Twenty a year: the underside of a sealed electronics box in a survey boat. It closes the box, carries the computer and passes the computer's 6 W down into a metal tray.

Take the middle of the box as datum, x lengthwise. The printed walls measure 132 x 78 mm outside with 8 mm corner radii, and are bonded on by a 6 mm wide sill. The computer hangs on four M2.5 supports, 20 mm high, at x -52 and +6, y ±24.5. Its heat arrives through a 20 x 20 mm block centred on x -26.5, y -4.5. The tray below is flat and has M3 threads on the centre line at x ±71; the closed box must come out from above by these two screws. Allow 0.5 kg at 2 g. Nothing may stand out underneath, where damp air and some bilge water are expected.

Heat decides the material. Through 1.5 mm of aluminium under the 20 x 20 mm block, 6 W cost about 0.2 K; through the same thickness of nylon they would cost some 90 K. The floor is therefore 5052-H32 sheet, laser-cut; the bare alloy resists the damp.

Its outline matches the walls, 132 x 78 mm with 8 mm corners, so the whole sill has metal to bond to. An ear 9 mm wide runs out at each end to x ±75.5 and carries a 3.4 mm hole for the tray screw. Both screws are thus outside the seal and can be reached from above with the box closed. They share about 10 N at 2 g.

Four 4.2 mm holes take self-clinching blind standoffs for the computer. These sit flush underneath, so the floor lies flat on the tray and no screw hole opens into the box.

CAD program (CadQuery, mm):

```python
"""Box floor. Carries the computer and its heat; an ear at each end holds the closed box on its tray."""

import cadquery as cq

SIDES = (-1, 1)  # starboard, port
CLEAR = {2: 2.4, 2.5: 2.9, 3: 3.4, 4: 4.5}  # clearance holes
SHEET = 1.5
CLINCH_HOLE = 4.2  # for the computer's M2.5 self-clinching standoffs
BOX = (132, 78, 66)
BOX_R = 8
BOX_FEET = (-71, 71)
BOX_EAR = 9
COMPUTER_HOLES = [(-52, 24.5), (6, 24.5)]  # Raspberry Pi pattern, 58 x 49


def both_sides(points):
    return [(x, s * y) for x, y in points for s in SIDES]


ears = cq.Workplane("XY").slot2D(BOX_FEET[1] - BOX_FEET[0] + BOX_EAR, BOX_EAR).extrude(SHEET)

result = (
    cq.Workplane("XY")
    .rect(BOX[0], BOX[1])
    .extrude(SHEET)
    .edges("|Z")
    .fillet(BOX_R)
    .union(ears)
    .faces(">Z")
    .workplane(origin=(0, 0, 0))
    .pushPoints([(x, 0) for x in BOX_FEET])
    .hole(CLEAR[3])
    .pushPoints(both_sides(COMPUTER_HOLES))
    .hole(CLINCH_HOLE)
)
```
